A ladder on the side of a gantry needs holding off the frame part-way up, once at each of its two stringers.

Datum is the outer face of a vertical steel end plate, 84 x 44 mm, already provided at the frame. Level with the plate's centre, the stringer's axis is 250.1 mm out. The stringer is a 27 mm round pipe that leans 7 degrees toward the machine as it rises. The piece is welded to both.

With a 120 kg fitter on the ladder it sees up to 600 N along its length and 150 N downward at the stringer. Painted, indoors. 60 a year, two to a machine.

I use 20 mm round bar in S235. Taken as a plain cantilever, 150 N x 236.5 mm gives 45 MPa; the 600 N along the bar adds only 2 MPa.

The length follows from the pipe's surface. Its axis is 250.1 mm out, and half the pipe measured level is 13.5 / cos 7 = 13.6 mm, which leaves 236.5 mm on the bar's centre line.

The inner end is sawn square for the plate. The outer end is sawn at 7 degrees, shorter at the top, so that it meets the leaning pipe evenly. A flat cut against a round pipe leaves a gap at the sides that the fillet weld fills, so no notching is needed.

The model, in CadQuery:

```python
"""Lower stay. Modelled along Z: z = 0 is the end plate's outer face, +Z runs out to the stringer and +X is up."""

import math
import cadquery as cq

TRUCK_W = 180
TIE = (70, 70, 4)
TIE_Z = 1615
TIE_PLATE = (136, 100, 8)
SCREW_PAD_T = 10
PAD_AND_PLATE = SCREW_PAD_T + TIE_PLATE[2]  # the end plate and the pad behind it on the frame
LADDER_D = 27
LADDER_LEAN = 7
LADDER_Z = (500, 3070)
LADDER_FOOT = 350
RUNG_D = 20


def mitre(body, z, angle):
    """Saw cut through the axis at z, which rises by the angle toward +X."""
    a = math.radians(angle)
    plane = cq.Plane(origin=(0, 0, z), xDir=(math.cos(a), 0, math.sin(a)), normal=(-math.sin(a), 0, math.cos(a)))
    return body.cut(cq.Workplane(plane).rect(4 * RUNG_D, 4 * RUNG_D).extrude(2 * RUNG_D))


def ladder_x(z):
    """How far the stringer's axis stands off the gantry's side at height z."""
    return LADDER_FOOT - (z - LADDER_Z[0]) * math.tan(math.radians(LADDER_LEAN))


LOWER_STAY = ((TIE[0] - TRUCK_W) / 2, TIE_Z)


def stay_length(start):
    return ladder_x(start[1]) - start[0] - PAD_AND_PLATE - LADDER_D / 2 / math.cos(math.radians(LADDER_LEAN))


start = LOWER_STAY

part = cq.Workplane("XY").circle(RUNG_D / 2).extrude(stay_length(start) + RUNG_D)
result = mitre(part, stay_length(start), -LADDER_LEAN)
```
